A toy car's wheel needs a black tyre that grips smooth floors and stays on in a child's hands. Distances are from the wheel's mid-plane, outward positive.
- Hub rim: 24.4 mm across, from -2.7 to 3.35 mm, with both edges free to be gripped. Its outer edge is bevelled by 0.8 mm.
- In front of the rim the hub steps down to a 19.6 mm face, which ends at 4.25 mm.
- Rolling diameter 26 mm, which the gearing and floor clearance rely on.
- A guard stands 6 mm inboard of the mid-plane.
- Load: up to 35 N down, with as much as 7.7 N of push at the tread.
- It must not come off under a 67 N pull, and goes on by hand or with a simple cone, without glue.
- 800,000 a year.

Between a 24.4 mm rim and a 26 mm tread there is little depth, so the tyre can't hold on by bulk. I make it a channel: a tread 0.9 mm thick at the middle, with a lip on each side that reaches in to 19.3 mm and hooks over the rim's edge. The seat is 24.2 mm, so it is stretched by 0.2 mm and sits without play. That is a strain of only 0.8%, which in soft TPE (about 4 MPa) and a section of some 10 mm², lips included, presses on the rim with some 2 N in all, too little to hold the push. The load does that, as it presses the tread on the rim: 7.7 / 35 asks for a friction of 0.22, and soft TPE on dry ABS gives 0.5 or more.

The channel is an undercut. TPE can be stripped off its core, where the lips have to stretch by 24.2 / 19.3, or a quarter. It also moulds faster than cured rubber, which matters at this number.

The tread is crowned by 0.3 mm and its edges are rounded to 2.1 mm. The mould's seam lies on the inner shoulder at -2.3 mm, where its small ridge rises no higher than the crown. The width is 8.5 mm, clear of the guard. The 67 N pull is to be tested.

The part in OpenSCAD (millimetres):

```openscad
// Tyre.

$fn = 180;

TYRE_D = 26;
TYRE_W = 8.5;
TYRE_EDGE = 2.1;
TYRE_CROWN = 0.3;
TYRE_SEAM = -2.3;  // the mould's seam, on the inner shoulder
SEAM_W = 0.3;
// the tyre is a channel, stretched over the hub's rim
TYRE_WALL = 0.9;
TYRE_CORNER = 0.8;
TYRE_BORE = 19.3;
TYRE_STRETCH = 0.1;
RIM_R = TYRE_D / 2 - TYRE_WALL + TYRE_STRETCH;
RIM_FRONT = TYRE_W / 2 - TYRE_WALL;
RIM_BACK = -2.7;
HUB_WALL = 1;

r = TYRE_D / 2;
side = TYRE_W / 2;
seat = RIM_R - TYRE_STRETCH;
lip = TYRE_BORE / 2;

crown_r = (side * side + TYRE_CROWN * TYRE_CROWN) / (2 * TYRE_CROWN);
crown_a = asin(side / crown_r);
crown_steps = 12;  // on each side of the middle

// The sides slope in by 0.2 from the tread to the lips; this is their height at the axis
axis_side = side - 0.2 * (r - TYRE_CROWN) / (r - TYRE_CROWN - lip);

// The tyre's outside, filled to the axis, with its shoulders rounded
module outside() {
    offset(r = TYRE_EDGE) offset(delta = -TYRE_EDGE)
        polygon(concat(
            [[0, -axis_side]],
            [for (i = [-crown_steps : crown_steps])
                let (a = crown_a * i / crown_steps)
                [r - crown_r + crown_r * cos(a), crown_r * sin(a)]],
            [[0, axis_side]]
        ));
}

// Its tread lies on the hub's rim, and its lips hook over both of the rim's edges
module hollow() {
    polygon([
        [-1, -side - 1], [lip, -side - 1],
        [lip, -RIM_FRONT], [seat - HUB_WALL, -RIM_FRONT],
        [seat - HUB_WALL + 0.2, RIM_BACK], [seat, RIM_BACK],
        [seat, RIM_FRONT - TYRE_CORNER], [seat - TYRE_CORNER, RIM_FRONT],
        [lip, RIM_FRONT], [lip, side + 1], [-1, side + 1]
    ]);
}

module section() {
    difference() {
        outside();
        hollow();
    }
    translate([r - TYRE_CROWN / 2, TYRE_SEAM])
        rotate(45)
            square(SEAM_W / sqrt(2), center = true);
}

rotate_extrude() section();
```
